Two copper ends of a sealed vacuum capacitor must be held apart and insulated by this part, which is also the wall between vacuum and air. Each end offers it a flat annular land, 42 mm inside and 45.2 outside, at z = 0 and z = 27.2 mm, with a 0.1 mm brazing foil of 42 mm bore on each; the electrodes inside reach 35.6 mm across. It sees 8 kV at test, needs at least 24 mm of outside surface between the metal ends, is brazed at 730 °C, with its outside resting in an upright vee that lines up the stack, and later wiped with alcohol in a dusty box, where it may be up to 55 mm across. Yearly need: 5,000.

Alumina insulates, holds vacuum and survives the braze. The tube is pressed and fired, and only its ends are ground, to a length of 27 mm. No other part fits on its diameters, so they can stay as fired, which saves grinding. Fired sizes vary by about 1%: a tube 0.46 mm small sits 0.33 mm off centre in a 90° vee, and still carries at least 1.2 mm of each land's 1.6 mm width.

- The outside is 46 mm, so at that size the lands stand fully on the ceramic.
- The bore is 40 mm. It clears the electrodes by 2.2 mm and puts the metal's inner edge 1 mm back from the bore, out of the strong field.
- The wall is an even 3 mm, which presses and fires evenly. Air pressure loads it with only 0.1 × 23 / 3 = 0.8 MPa.
- 0.2 mm chamfers protect the edges from chipping.

The ends are metallised and nickel plated so that filler wets them, but only outside 42 mm diameter: a coat up to the bore's chamfer would bring the metal's edge to 0.2 mm from the bore. The outside is glazed so that dust wipes off. The surface path is 27 mm.

The model, in build123d:

```python
"""Insulator. Its lower end is at z = 0 here, which is z = 0.1 mm in the brief, on top of the lower foil."""

from build123d import *

CERAMIC_D = 46
CERAMIC_BORE = 40
CERAMIC_H = 27
CERAMIC_CHAMFER = 0.2
end_stock = 0

with BuildPart() as insulator:
    with BuildSketch(Plane.XY.offset(-end_stock)):
        Circle(CERAMIC_D / 2)
        Circle(CERAMIC_BORE / 2, mode=Mode.SUBTRACT)
    extrude(amount=CERAMIC_H + 2 * end_stock)
    chamfer(insulator.edges().filter_by(GeomType.CIRCLE), CERAMIC_CHAMFER + end_stock)

result = insulator.part
```
